This is the last gear of a servo and also its output shaft: 3.92 N m at stall, with 157 N sideways from the arm. Heights are from the lower bearing's underside.

- Lower bearing: 14 outside, 3.5 high, from 0; it stands on a fixed post inside the gear.
- Upper bearing: 8 bore, 10.6 to 14.1. The gear must slide out of both and float 0.2.
- O-ring 8 x 1 in a 9.65 gland, 14.1 to 15.3; roof bore above it 7.9, coned at its foot.
- Arm: 15 V serrations, 7.6 over tips, 6.6 at roots, from 16.1 to 22.3; M4 screw.
- Driving pinion: 21 teeth, module 0.5, shift +0.3, 17 away, 0.8 to 7.1. On its axis a 24.56 wheel turns from 7.1 to 10.1.
- Potentiometer shaft from below: 4 across, 3.04 over sprung flats, tip at 6.8.
- Stop pin: 2 x 14, radius 9, out of both faces.

We need 10,000 a year, for wet and muddy use.

Centres of 17 mm at module 0.5 give 68 teeth in all, so this wheel has 47, with a shift of -0.3. The tooth load is 3.92 / 0.01175 = 334 N on 5.7 mm of shared face, about 350 MPa at the root with a form factor of 3. I use 16MnCr5, turned, hobbed and case-hardened, with wheel and shaft in one piece.

The wheel is 6.5 mm thick. A 14.005 mm seat takes the lower bearing, and about 1 mm of steel remains on each side of the pin's hole. Above it a 5 x 3 mm socket grips the potentiometer's flats.

The shoulder is 8.8 mm across, which clears the neighbouring wheel by 17 - 12.28 - 4.4 = 0.32 mm. The journal is ground to 7.995 mm for bearing and O-ring, and ends in a 20° lead-in that the ring can ride up.

At the 6.5 mm neck under the spline, round the M4 thread, stall gives about 85 MPa in torsion.

CAD program (CadQuery, mm):

```python
"""Output gear, built up from the lower bearing's underside. Capitals ending in _Z or _TOP count from the servo's underside, 41.7 lower."""

import math
import cadquery as cq

LEAD_IN = 0.3


class Gear:
    def __init__(self, module, teeth, shift, face, backlash, sink=0, pressure=20):
        self.module, self.teeth, self.shift, self.face = module, teeth, shift, face
        self.backlash, self.sink, self.pressure = backlash, sink, pressure


OUTPUT_WHEEL = Gear(0.5, 47, -0.3, 6.5, 0.015)
END_FLOAT = 0.2
OUTPUT_Z = 41.7
SPLINE_TOP = 64
SPLINE_TEETH, SPLINE_D, SPLINE_ROOT, SPLINE_LAND, SPLINE_L = 15, 7.6, 6.6, 0.2, 6.2  # giant servo spline 15T 7.6, V serrations
RUN_OUT_W = 0.5  # chip room under the spline, inside the roof bore
ARM_THREAD, ARM_THREAD_L, ARM_DRILL, ARM_DRILL_L = 4, 7, 3.3, 9.5  # M4 for the arm's screw
BEARING_W = 3.5
SEAT_D, JOURNAL_D = 14.005, 7.995  # the output gear slides in and out of both bearings
SHOULDER_D, SHOULDER_R, RELIEF_D, RELIEF_H, UPPER_BEARING_Z = 8.8, 0.5, 12.4, 0.2, 52.3
SEAL_LEAD, SEAL_BLEND_R = 20, 0.5  # the journal's lead-in for bearing and O-ring (ISO 3601-2)
SOCKET_L, SOCKET_W, SOCKET_H, SOCKET_R = 5, 3, 7.3, 1.1  # the potentiometer's split shaft slides in it
STOP_R = 9
STOP_PIN_D = 2


def tip_d(gear):
    return gear.module * (gear.teeth + 2 + 2 * gear.shift)


def root_d(gear):
    return tip_d(gear) - 4.5 * gear.module - 2 * gear.sink


SHOULDER_Z = UPPER_BEARING_Z - END_FLOAT
RUN_OUT_Z = SPLINE_TOP - SPLINE_L - RUN_OUT_W
SEAL_LEAD_L = (JOURNAL_D - SPLINE_D) / 2 / math.tan(math.radians(SEAL_LEAD))
JOURNAL_TOP = RUN_OUT_Z - SEAL_LEAD_L


def polar(radius, angle):
    return radius * math.cos(angle), radius * math.sin(angle)


def turned(points):
    """A solid of revolution about Z, from (radius, height) points."""
    return cq.Workplane("XZ").polyline(points).close().revolve(360, (0, 0), (0, 1))


def end_chamfer(diameter, z):
    """The ring that a lead-in takes off the ends of teeth."""
    return turned([(diameter / 2 - LEAD_IN, z), (diameter / 2 + LEAD_IN, z - 2 * LEAD_IN), (diameter / 2 + LEAD_IN, z)])


def spline_corners():
    """V serrations, as wide as their gaps at half depth, with a small land at tip and root."""
    step, tip, root = 2 * math.pi / SPLINE_TEETH, SPLINE_LAND / SPLINE_D, SPLINE_LAND / SPLINE_ROOT
    tooth = [(SPLINE_D, -tip), (SPLINE_D, tip), (SPLINE_ROOT, step / 2 - root), (SPLINE_ROOT, step / 2 + root)]
    return [polar(d / 2, k * step + angle) for k in range(SPLINE_TEETH) for d, angle in tooth]


def gear_outline(gear):
    """Involute teeth, the first on +x."""
    pressure = math.radians(gear.pressure)
    pitch_r = gear.module * gear.teeth / 2
    base_r, root_r, tip_r = pitch_r * math.cos(pressure), root_d(gear) / 2, tip_d(gear) / 2
    thickness = gear.module * (math.pi / 2 + 2 * gear.shift * math.tan(pressure)) - gear.backlash
    step = 2 * math.pi / gear.teeth

    def half_angle(r):
        roll = math.acos(min(base_r / r, 1))
        return thickness / (2 * pitch_r) + math.tan(pressure) - pressure - math.tan(roll) + roll

    radii = [base_r + (tip_r - base_r) * (k / 4) ** 1.5 for k in range(5)]
    foot = half_angle(base_r)
    outline = cq.Workplane("XY").moveTo(*polar(root_r, -foot))
    for k in range(gear.teeth):
        middle = k * step
        outline = (
            outline.lineTo(*polar(base_r, middle - foot))
            .spline([polar(r, middle - half_angle(r)) for r in radii[1:]], includeCurrent=True)
            .threePointArc(polar(tip_r, middle), polar(tip_r, middle + half_angle(tip_r)))
            .spline([polar(r, middle + half_angle(r)) for r in radii[-2::-1]], includeCurrent=True)
            .lineTo(*polar(root_r, middle + foot))
            .threePointArc(polar(root_r, middle + step / 2), polar(root_r, middle + step - foot))
        )
    return outline.close()


def round_edges(body, diameter, z):
    """The circles of that diameter at that height."""
    return body.edges("%CIRCLE").filter(lambda e: abs(2 * e.radius() - diameter) < 1e-4 and abs(e.Center().z - z) < 1e-4)


spline_z = SPLINE_TOP - SPLINE_L - OUTPUT_Z
top = SPLINE_TOP - OUTPUT_Z
shaft = turned([
    (0, OUTPUT_WHEEL.face),
    (SHOULDER_D / 2, OUTPUT_WHEEL.face),
    (SHOULDER_D / 2, SHOULDER_Z - OUTPUT_Z),
    (JOURNAL_D / 2, SHOULDER_Z - OUTPUT_Z),
    (JOURNAL_D / 2, JOURNAL_TOP - OUTPUT_Z),
    (SPLINE_D / 2, RUN_OUT_Z - OUTPUT_Z),
    (SPLINE_ROOT / 2 - 0.05, RUN_OUT_Z - OUTPUT_Z),
    (SPLINE_ROOT / 2 - 0.05, spline_z),
    (0, spline_z),
])
gear = gear_outline(OUTPUT_WHEEL).extrude(OUTPUT_WHEEL.face).union(shaft)
gear = round_edges(gear, JOURNAL_D, JOURNAL_TOP - OUTPUT_Z).fillet(SEAL_BLEND_R)
gear = round_edges(gear, SHOULDER_D, OUTPUT_WHEEL.face).fillet(SHOULDER_R)
gear = gear.union(cq.Workplane("XY", origin=(0, 0, spline_z)).polyline(spline_corners()).close().extrude(SPLINE_L))
gear = gear.cut(end_chamfer(SPLINE_D, top))  # leads the arm on

# thread for the arm's screw
point = ARM_DRILL / 2 / math.tan(math.radians(70))
gear = gear.cut(turned([
    (0, top),
    (0, top - ARM_DRILL_L - point),
    (ARM_DRILL / 2, top - ARM_DRILL_L),
    (ARM_DRILL / 2, top - ARM_THREAD_L),
    (ARM_THREAD / 2, top - ARM_THREAD_L),
    (ARM_THREAD / 2, top),
]))

# seat of the lower bearing, and the potentiometer's socket above it
gear = gear.cut(cq.Workplane("XY").circle(SEAT_D / 2).extrude(BEARING_W))
gear = round_edges(gear, SEAT_D, 0).chamfer(LEAD_IN)
gear = gear.cut(cq.Workplane("XY").circle(RELIEF_D / 2).extrude(BEARING_W + RELIEF_H))
gear = gear.cut(cq.Workplane("XY").rect(SOCKET_L, SOCKET_W).extrude(SOCKET_H).edges("|Z").fillet(SOCKET_R))
floor_z = BEARING_W + RELIEF_H
socket_mouth = cq.selectors.BoxSelector(
    (-SOCKET_L, -SOCKET_W, floor_z - RELIEF_H / 2), (SOCKET_L, SOCKET_W, floor_z + RELIEF_H / 2), boundingbox=True
)
gear = gear.edges(socket_mouth).chamfer(LEAD_IN)
gear = gear.cut(cq.Workplane("XY").center(-STOP_R, 0).circle(STOP_PIN_D / 2).extrude(OUTPUT_WHEEL.face))

result = gear
```
